Design the piece that closes and clamps each top corner of a printer's case, with nothing but a clean face visible from above. Take the top of the case's 6 mm deck as zero. On it lie two Ø44 spacers with 10.2 mm bores and two rims with 10.3 mm holes, in all 19 mm high. An M5 screw comes up through the deck from inside and reaches 9 mm above zero. It must pull the stack tight and keep the parts in line. The only load is that screw's clamping force. The machine stands indoors; 4,000 a year.

The screw comes from below, so the cap needs a stem that reaches down to it through the stack. The stem is Ø10, which fits the 10.2 mm bores and lines up spacers and rims on the way.

It is 18.5 mm long in a 19 mm stack. The 0.5 mm left at the bottom matters: if the stem touched the deck first, the rims would stay loose.

The M5 thread is 12 mm deep from the stem's end. The screw enters it by 8.5 mm, so it never bottoms.

The head is Ø44, to match the spacers, and 6 mm thick, with a 0.5 mm chamfer. Head and stem are turned in one piece from aluminium 6061 bar and polished, so no joint or screw shows on top.

The model, in build123d:

```python
"""Cap. Here z = 0 is the underside of the head, 19 mm above the top of the deck."""

from build123d import *

RIM_T = 5
DISC_D = 44
DISC_T = 4.5
CAP_T = 6
CAP_STEM = 10
CAP_THREAD = 12
LAYER = RIM_T + DISC_T
Z = Vector(0, 0, 1)
ON = (Align.CENTER, Align.CENTER, Align.MIN)
PITCHES = {2: 0.4, 3: 0.5, 4: 0.7, 5: 0.8, 6: 1}


def drill(points, way, d, depth):
    with Locations(*[Plane(p, z_dir=way) for p in points]):
        Cylinder(d / 2, depth, align=ON, mode=Mode.SUBTRACT)


def tap(points, way, m, depth):
    """A blind thread: the core hole runs three pitches further."""
    drill(points, way, m, depth)
    drill(points, way, m - PITCHES[m], depth + 3 * PITCHES[m])


def turned(profile):
    """A round piece from its half section, (radius, z)."""
    with BuildPart() as piece:
        with BuildSketch(Plane.XZ):
            Polygon(*profile, align=None)
        revolve(axis=Axis.Z)
    return piece.part


Z_STEM = 0.5 - 2 * LAYER
CAP_OUTLINE = [(CAP_STEM / 2 - 0.5, Z_STEM), (CAP_STEM / 2, Z_STEM + 0.5), (CAP_STEM / 2, 0), (DISC_D / 2, 0), (DISC_D / 2, CAP_T - 0.5), (DISC_D / 2 - 0.5, CAP_T)]

with BuildPart() as cap:
    add(turned([(0, Z_STEM), *CAP_OUTLINE, (0, CAP_T)]))
    tap([(0, 0, Z_STEM)], Z, 5, CAP_THREAD)

result = cap.part
```
